Lower half of a pool cleaner's head, where water rises from the floor. Datum: floor under the inlet's centre, x toward the hose, z up.

- Below: a turning skirt's hub, 122 mm across, top at z 16.5. A fixed ring meets this part at z 17; its four 2.9 × 9.5 mm screws sit 38 mm out at ±67.5° and ±112.5°, heads at z 8.6 under a 1.5 mm floor.
- Above: the valve body, 56 mm wide, meets it on a plane through x 14, z 49, square to the 45° tubes. Its front wall lands at x 44, z 20.5.
- Inside: a baffle screws up against z 57 at x −18.5. The valve body's flapper, 47 mm wide, rocks about x 71, z 106 and reaches 4 mm past the joint's plane into this part.
- A float hoop pivots at x 84, z 119. Its crossbar, 95 mm out, must stop here about 100° back from upright.

If the skirt seals, water must still enter, with 8 mm grit. A 100 N hose pull along the tubes crosses the upper joint. Chlorine, sun; 30,000 a year.

The shoe is injection moulded in ASA, which keeps its strength in sun and pool water. Two side halves form the outside, a core from below forms the chamber and bosses, and a slide from the front forms the joint.

A 114 mm flange, z 17 to 20.5, holds the skirt's hub down and gives the valve body's front wall a landing. The cheeks are stepped at the joint to take 6 mm laps from above, so the cement works in shear: 100 N over 2 × 46 × 6 mm² is 0.18 MPa.

A window of about 330 mm² in each cheek, 11.5 mm high, lets water in when the skirt seals. A wavy wing roofs each one.

Four 6 mm bosses reach down to z 10.1, so the screws go 8 mm deep. Less their 2.3 mm points, 5.7 mm of full thread holds, about twice the screw's diameter. A fifth boss carries the baffle. A crowned crest on a 2.2 mm web runs up over the valve body's upper duct and stops the hoop's crossbar.

CAD program (CadQuery, mm):

```python
"""Shoe. The head's lower part: flange, nose, side windows under their wings, and the crest, which reaches up over the valve body."""

import cadquery as cq
from math import cos, radians, sin, tan

DRAFT = 1
LEAN = 45
PIVOT = cq.Vector(84, 0, 119)
TUBE_PITCH = 42
TUBE_FROM = -9
WALL = 3
FLANGE_R, FLANGE_FLAT, FLANGE_Z = 57, 47, (17, 20.5)
CHEEK, CHEEK_EDGE_R = 28, 4
NOTCH_ALONG, APEX_R, SEAT_ANGLE = -18, 3.2, 21  # notch of the flapper
NOTCH_DEPTH, NOTCH_MOUTH = 2.5, 4.5  # behind the notch's centre: end of its parallel walls, start of the seats
APRON_X, APRON_R = 44, 12  # the front wall comes down upright onto the flange
NOSE = [(17, -46.5, -28.5), (85, -14, -10.5)]  # height, x of the nose's middle, x where it meets the cheeks
SEAM_ALONG, LIP_H, LIP_HALF, LIP_Y = -99, 6, 23, 26.4  # lip inside the seam
ROOM_DRAFT, ROOM_HALF, ROOM_FRONT = 0.8, 25.3, 39
MOUTH_ALONG, MOUTH_R, MOUTH_BEAD_H, MOUTH_BEAD_W = 16, 18.8, 0.7, 2.4
DUCT_OUTER_R = 15.2
CREST = [(-5, 41, 9), (-16, 46.5, 13), (-30, 52.5, 16), (-48, 55.5, 17), (-68, 54, 16.5),
         (-88, 50.5, 14.5), (-108, 45, 11.5), (-128, 36.5, 9), (-144, 28.5, 8), (-157, 20.5, 7)]  # along, over, half width
CREST_EDGE, CREST_CROWN, CREST_WEB = 1.6, 0.13, 2.2
CEMENT_GAP = 0.15  # round the valve body's laps, and between the crest's web and the duct
CREST_HOLES, CREST_HOLE_D = [(-50, 46), (-68, 44.5), (-86, 42)], 5
WING = [(-24, 18.5, 39.5, 1.4), (-21.5, 28, 40, 1.6), (-14.5, 35.5, 41.5, 2.4), (-3.5, 39, 43, 3), (11, 38.5, 44, 3),
        (25, 37.5, 45, 3), (34, 38.5, 43.5, 3), (40, 41, 38.5, 2.6), (43.5, 44, 30, 1.6)]  # x, z, reach, rise at the root
WING_ROOT, WING_EDGE = 23, 1.6
WINDOW = [(-19, 22.5), (12.5, 22.5), (12.5, 34), (-11, 34), (-17, 29)]
GILL_W, EYE, EYE_D = 1.2, (-103, 33.5), 5
FOOT_SCREW_R, FOOT_SCREW_ANGLES = 38, (67.5, 112.5, 247.5, 292.5)
BOSS_D = 6.2
PILOT_D = 2.3
FOOT_PILOT_TOP = 18.7
BAFFLE_SCREW_X, BAFFLE_PILOT_DEPTH = -18.5, 8.5
BAFFLE_SHELF = 57
SCREW_SEAT_Z = 8.6
CUP_FLOOR = 1.5


def slope(angle):
    return tan(radians(angle))


def polar(r, angle):
    return r * cos(radians(angle)), r * sin(radians(angle))


def leaning(origin, angle):
    """A plane whose z rises forward at that angle to the floor, and whose y is the product's."""
    c, s = polar(1, angle)
    return cq.Plane(origin, xDir=(s, 0, -c), normal=(c, 0, s))


TUBES = leaning(PIVOT, LEAN)
SIDE = cq.Plane(PIVOT, xDir=TUBES.zDir, normal=(0, -1, 0))


def at(along, over=0, y=0):
    return TUBES.toWorldCoords((-over, y, along))


def flat(point):
    return point.x, point.z


SEAM = leaning(at(SEAM_ALONG), LEAN)
FOOT_SCREWS = [polar(FOOT_SCREW_R, a) for a in FOOT_SCREW_ANGLES]
OVER = TUBE_PITCH / 2
FOOT_BOSS_Z = SCREW_SEAT_Z + CUP_FLOOR


def above(plane):
    """All that lies on the side of a plane to which its z points."""
    return cq.Workplane(plane).box(600, 600, 600, centered=(True, True, False))


def turned(points):
    """The solid of revolution about Z of an outline of (radius, height)."""
    return cq.Workplane("XZ").polyline(points).close().revolve(360, (0, 0, 0), (0, 1, 0))


def normals(points):
    """A section plane square to the curve through (x, z) points at each of them; its y points to the curve's left."""
    spine = [cq.Vector(x, 0, z) for x, z in points]
    steps = [(q - p).normalized() for p, q in zip(spine, spine[1:])]
    ways = [steps[0], *[a + b for a, b in zip(steps, steps[1:])], steps[-1]]
    return [cq.Plane(p, xDir=(0, 1, 0), normal=way) for p, way in zip(spine, ways)]


def seat_over(along, radius=APEX_R):
    """How far a seat, or the face so far from the notch's centre, lies from the tubes' middle."""
    return radius / cos(radians(SEAT_ANGLE)) + (NOTCH_ALONG - along) * slope(SEAT_ANGLE)


def chamber_outline():
    """The chamber's V in the side view: round about the notch, and upright at the foot of its front wall."""
    radius, far = APEX_R + WALL + CHEEK * slope(DRAFT) / 2, -200
    apex = at(NOTCH_ALONG + radius / sin(radians(SEAT_ANGLE)))
    back, knee = at(far, seat_over(far, radius)), (APRON_X, apex.z - (apex.x - APRON_X) * slope(LEAN + SEAT_ANGLE))
    return (
        cq.Sketch()
        .polygon([(back.x, 0), (APRON_X, 0), knee, flat(apex), flat(back), (back.x, 0)])
        .vertices(">Y").fillet(radius).reset()
        .vertices(cq.selectors.NearestToPointSelector((*knee, 0))).fillet(APRON_R).reset()
    )


def seats():
    """The V of the two seats. It ends in a notch with parallel walls"""
    far, mouth = -270, NOTCH_ALONG - NOTCH_MOUTH
    upper = [(NOTCH_ALONG, APEX_R), (NOTCH_ALONG - NOTCH_DEPTH, APEX_R + NOTCH_DEPTH * slope(DRAFT)), (mouth, seat_over(mouth)), (far, seat_over(far))]
    return (
        cq.Workplane(SIDE).workplane(offset=-CHEEK)
        .polyline(upper + [(s, -t) for s, t in upper[::-1]])
        .threePointArc((NOTCH_ALONG + APEX_R, 0), upper[0])
        .close()
        .extrude(2 * CHEEK)
    )


def behind_nose(inset):
    """All that lies behind the nose, which is round at the flange and nearly flat at the top."""
    (z0, tip0, side0), (z1, tip1, side1) = NOSE
    sections = []
    for z in (z0 - 12, z1):
        share = (z - z0) / (z1 - z0)
        tip, side = tip0 + (tip1 - tip0) * share, side0 + (side1 - side0) * share
        side, half = side + 0.2 * (side - tip) + inset, CHEEK + 1.8 - inset / 2
        sections.append(
            cq.Workplane("XY", origin=(0, 0, z))
            .moveTo(side, half)
            .threePointArc((tip + inset, 0), (side, -half))
            .lineTo(-250, -half)
            .lineTo(-250, half)
            .close()
            .val()
        )
    return cq.Workplane(obj=cq.Solid.makeLoft(sections))


def chamber():
    """The outside of the valve chamber."""
    outside = (
        cq.Workplane("XZ")
        .placeSketch(chamber_outline())
        .extrude(CHEEK, taper=DRAFT)
        .faces("<Y").edges()
        .filter(lambda e: e.Center().z > 5 and e.Center().x > -FLANGE_R)
        .fillet(CHEEK_EDGE_R)
        .mirror("XZ", union=True)
        .intersect(above(cq.Plane((0, 0, FLANGE_Z[0] + 1))))
        .cut(behind_nose(0))
    )
    nose = outside.faces("<X")
    return nose.edges().filter(lambda e: e.Center().z > FLANGE_Z[1]).fillet(CHEEK_EDGE_R - 0.8)


def chamber_room():
    """The valve chamber, open downward. Its two flat walls are the flapper's seats"""
    low, high = FLANGE_Z[0] - 10, PIVOT.z
    wide, narrow = [ROOM_HALF - (z - FLANGE_Z[0]) * slope(ROOM_DRAFT) for z in (low, high)]
    front = (
        cq.Workplane("XZ").workplane(offset=-CHEEK)
        .polyline([(20, low), (ROOM_FRONT + 0.3, low), (ROOM_FRONT, 28), (20, 28)]).close()
        .extrude(2 * CHEEK)
    )
    between_cheeks = (
        cq.Workplane("YZ").workplane(offset=-200)
        .polyline([(-wide, low), (wide, low), (narrow, high), (-narrow, high)]).close()
        .extrude(400)
    )
    return seats().union(front).intersect(between_cheeks).cut(behind_nose(WALL))


def crest():
    """The crowned band over the head, on a web with three holes."""
    sections = []
    for plane, (_, _, half) in zip(normals([flat(at(s, t)) for s, t, _ in CREST[::-1]]), CREST[::-1]):
        drop = half * CREST_CROWN
        sections.append(
            cq.Workplane(plane)
            .moveTo(-half, -drop)
            .threePointArc((0, 0), (half, -drop))
            .lineTo(half, -drop - CREST_EDGE)
            .lineTo(0, -drop - CREST_EDGE - half * slope(1.5))
            .lineTo(-half, -drop - CREST_EDGE)
            .close()
            .val()
        )
    band = cq.Workplane(obj=cq.Solid.makeLoft(sections))
    web = (
        cq.Workplane(SIDE).workplane(offset=-CREST_WEB / 2)
        .polyline([(s - 1, t - 2) for s, t, _ in CREST[:-1]] + [(CREST[-2][0], OVER), (CREST[0][0] - 1, OVER)]).close()
        .pushPoints(CREST_HOLES).circle(CREST_HOLE_D / 2)
        .extrude(CREST_WEB)
    )
    return band.union(web)


def wing():
    """The wavy fin that roofs a side window."""
    top = WING_EDGE / 2
    sections = []
    for plane, (_, _, reach, rise) in zip(normals([row[:2] for row in WING]), WING):
        sections.append(
            cq.Workplane(plane)
            .bezier([(WING_ROOT, top + rise * 1.5), (WING_ROOT + (reach - WING_ROOT) * 0.4, top + 0.4), (reach, top)])
            .lineTo(reach, -top)
            .lineTo(WING_ROOT, -top - 0.5)
            .close()
            .val()
        )
    return cq.Workplane(obj=cq.Solid.makeLoft(sections))


def head_flange():
    """The round flange over the disc, cut flat at the front. Its top falls off to both sides for draft."""
    low, high = FLANGE_Z
    reach = FLANGE_R + 1
    edge = high - reach * slope(0.7)
    roof = (
        cq.Workplane("YZ").workplane(offset=-reach)
        .polyline([(-reach, low), (reach, low), (reach, edge), (0, high), (-reach, edge)]).close()
        .extrude(2 * reach)
    )
    front = (
        cq.Workplane("XY")
        .polyline([(FLANGE_FLAT + 0.6, 0), (FLANGE_FLAT - 0.2, -45), (reach, -45), (reach, 45), (FLANGE_FLAT - 0.2, 45)]).close()
        .extrude(high + 1)
    )
    disc = turned([(0, low), (FLANGE_R - 3, low), (FLANGE_R, low + 1.2), (FLANGE_R, high + 1), (0, high + 1)])
    return disc.intersect(roof).cut(front)


def duct():
    """The outside of a socket, with a bead round its mouth, and of its duct."""
    bead, foot = MOUTH_R + MOUTH_BEAD_H, MOUTH_ALONG - MOUTH_BEAD_W
    return turned([(0, SEAM_ALONG - 1), (DUCT_OUTER_R, SEAM_ALONG - 1), (MOUTH_R, TUBE_FROM), (MOUTH_R, foot), (bead, foot + MOUTH_BEAD_H),
                   (bead, MOUTH_ALONG - 0.5), (bead - 0.5, MOUTH_ALONG), (0, MOUTH_ALONG)])


def seam_lip(gap=0.0):
    """The lips by which the valve body laps the shoe's cheeks. With a gap, the step in the cheeks that takes them"""
    deep, half = LIP_H + gap, LIP_HALF + gap
    sides = (
        cq.Workplane(SEAM).workplane(offset=2)
        .rect(4 * LIP_HALF, 2 * (LIP_Y + gap))
        .extrude(-deep - 3, taper=DRAFT)
    )
    return (
        cq.Workplane(SIDE).workplane(offset=-CHEEK)
        .polyline([(SEAM_ALONG - deep, -half), (SEAM_ALONG + 1, -half - (deep + 1) * slope(LEAN + DRAFT)),
                   (SEAM_ALONG + 1, half + 0.15), (SEAM_ALONG - deep, half)]).close()
        .extrude(2 * CHEEK)
        .intersect(sides)
    )


def between_wings():
    """The valve body's place between the tips of the two wings."""
    return (
        cq.Workplane("XY", origin=(0, 0, FLANGE_Z[1] + 1))
        .polyline([(10, -CHEEK), (90, -CHEEK - 80 * slope(0.6)), (90, CHEEK + 80 * slope(0.6)), (10, CHEEK)]).close()
        .extrude(35)
        .intersect(above(SEAM))
    )


outside = chamber()
side = wing().cut(between_wings())
crest_duct = cq.Workplane(obj=duct().translate((-OVER - CEMENT_GAP, 0, 0)).val().moved(cq.Location(TUBES)))
shoe = (
    outside.cut(above(SEAM))
    .union(head_flange())
    .union(side)
    .union(side.mirror("XZ"))
    .union(crest().cut(outside.intersect(above(SEAM))).cut(crest_duct.intersect(above(SEAM))))
)

# the eye and the gill line on each cheek
eye = cq.Solid.makeCone(EYE_D / 2 + 0.8, EYE_D / 2 - 0.6, 5.8, at(*EYE, -(CHEEK - 5)), cq.Vector(0, -1, 0))
gill = (
    cq.Workplane(SIDE).workplane(offset=CHEEK - 0.5)
    .center(SEAM_ALONG - GILL_W / 2, -1)
    .box(GILL_W, 62, 0.8, centered=(True, True, False))
)
for mark in (cq.Workplane(obj=eye), gill):
    shoe = shoe.union(mark).union(mark.mirror("XZ"))

window = cq.Sketch().polygon(WINDOW + WINDOW[:1]).vertices().fillet(1.5).reset()
shoe = (
    shoe.cut(chamber_room())
    .cut(seam_lip(CEMENT_GAP))
    .cut(cq.Workplane("XZ").workplane(offset=-CHEEK - 1).placeSketch(window).extrude(2 * (CHEEK + 1)))
)

# bosses for the baffle's and the foot's screws
baffle_screw = cq.Vector(BAFFLE_SCREW_X, 0, BAFFLE_SHELF)
shoe = (
    shoe.union(cq.Workplane(obj=cq.Solid.makeCone(BOSS_D / 2, BOSS_D / 2 + 0.2, 16, baffle_screw)))
    .cut(cq.Workplane(obj=cq.Solid.makeCylinder(PILOT_D / 2, BAFFLE_PILOT_DEPTH, baffle_screw)))
)
for x, y in FOOT_SCREWS:
    foot = cq.Vector(x, y, FOOT_BOSS_Z)
    boss = cq.Solid.makeCone(BOSS_D / 2 - 0.1, BOSS_D / 2 + 0.1, FLANGE_Z[0] - FOOT_BOSS_Z + 0.5, foot)
    pilot = cq.Solid.makeCone(PILOT_D / 2 + 0.04, PILOT_D / 2 - 0.04, FOOT_PILOT_TOP - FOOT_BOSS_Z, foot)
    shoe = shoe.union(cq.Workplane(obj=boss)).cut(cq.Workplane(obj=pilot))

result = shoe
```
